- Corner column of the welded frame of a floor-standing machine, indoors. Heights count from its lower end.
- Below: a 50 × 50 mm foot plate with a levelling foot.
- Horizontal 50 mm square tubes butt against two adjacent faces, which lie 25 mm from the column's axis. Their middles are at 25 and 755 mm.
- Above: the underside of a deck sheet at 866 mm, not to be touched.
- At one corner of the machine a 2 mm panel flange lies flat on the inner face. It's held by two M5 screws on the centre line, at 88 and 383 mm. The back of that face can't be reached.
- Load: 1,600 N down, with the machine rocking on two diagonal feet.
- 80 a year.

The neighbours ask for flat faces 50 mm apart, so I take 50 × 50 × 3 square tube in S235, which welds readily and only needs sawing. Strength isn't the issue: 1,600 N on about 520 mm² at a screw hole is 3 MPa. The 3 mm wall is there for the welds and for blind rivet nuts, since it's too thin to hold an M5 thread itself.

The two holes are 7 mm, countersunk to 9, so the nuts' heads sit flush and the panel flange lies flat. Only one corner needs them. I drill all four posts alike in one jig, which leaves a single part that can't be mixed up at the welding table.

At 862 mm long the post ends 4 mm below the deck sheet. That clears it in normal use and catches the corner if someone leans on it.

The part in OpenSCAD (millimetres):

```openscad
// Post.

$fn = 96;

RIVET_HOLE = 7;
RIVET_HEAD = 9;
TUBE = 50;
TUBE_WALL = 3;
TUBE_R = 5;
POST_Z = [72, 934];
SERVICE_POST_Z = [160, 455];
eps = 0.01;

module rounded(size, radius) {
    offset(r = radius)
        square(size - 2 * radius, center = true);
}

// Countersunk hole in the tube's wall for a rivet nut.
module riveted() {
    sink = (RIVET_HEAD - RIVET_HOLE) / 2;
    translate([0, 0, -TUBE_WALL - eps])
        cylinder(d = RIVET_HOLE, h = TUBE_WALL + 2 * eps);
    translate([0, 0, -sink])
        cylinder(r1 = RIVET_HOLE / 2, r2 = RIVET_HEAD / 2 + eps, h = sink + eps);
}

module tube(length) {
    linear_extrude(height = length)
        difference() {
            rounded(TUBE, TUBE_R);
            rounded(TUBE - 2 * TUBE_WALL, TUBE_R - TUBE_WALL);
        }
}

module post() {
    difference() {
        tube(POST_Z[1] - POST_Z[0]);
        for (z = SERVICE_POST_Z)
            translate([TUBE / 2, 0, z - POST_Z[0]])
                rotate([0, 90, 0])
                    riveted();
    }
}

post();
```
